A drone's motion sensor sits on a small steel weight above the main circuit board. This part is all that holds the weight on the board, and it keeps propeller shake out of the sensor.

- Sensor, its board and weight together: 6.4 g; the weight's underside is a flat 18 x 18 mm square.
- Below is a flat, bare patch of circuit board of at least the same size.
- Height free between the two: up to 5 mm.
- Rotors turn at 5,000 rpm in hover, so the shake comes at 83 Hz; no more than half may pass.
- The weight must not rock easily.
- No screws or clips; -10 to 40 °C.
- 200,000 a year.

To halve an 83 Hz shake, the 6.4 g must bounce well below that, at under 48 Hz. Soft foam of about 25 kPa does this in a small space, and with adhesive on both faces it needs no other fastening.

A ring of 12 mm outside, 6 mm inside and 4 mm thick has 85 mm² of area. Its stiffness is 0.025 × 85 / 4 = 0.53 N/mm, which gives 46 Hz and lets about 0.44 of the shake through. The weight sags only 0.12 mm.

A solid disc of the same area would be 10.4 mm across. The ring puts its foam further out and resists rocking about 1.7 times as well. It is cut from sheet with a steel-rule die. The foam's stiffness changes with cold, so the bounce needs testing at -10 °C.

The model, in build123d:

```python
"""Inertial pad."""

import math
from build123d import *

DRAFT = 1.0
IMU_PAD = (6, 12, 4)
ADD = Mode.ADD
CUT = Mode.SUBTRACT


def slope(height, angle=DRAFT):
    return abs(height) * math.tan(math.radians(angle))


def post(d, z0, z1, at=(0, 0), draft=0.0, on=Plane.XY, mode=ADD):
    """A round boss or hole of diameter d at z0, narrowing toward z1 by the draft; at is one place or a list of them."""
    height = abs(z1 - z0)
    tool = Solid.make_cone(d / 2, d / 2 - slope(height, draft), height) if draft else Solid.make_cylinder(d / 2, height)
    feet = [Plane(on.from_local_coords((x, y, z0)), x_dir=on.x_dir, z_dir=on.z_dir * math.copysign(1, z1 - z0)) for x, y in (at if isinstance(at, list) else [at])]
    return add([foot * tool for foot in feet], mode=mode)


def bore(d, z0, z1, at=(0, 0), draft=0.0, on=Plane.XY):
    return post(d, z0, z1, at, draft, on, CUT)


def ring(inside, outside, width):
    with BuildPart() as part:
        post(outside, 0, width)
        bore(inside, 0, width)
    return part.part


result = ring(*IMU_PAD)
```
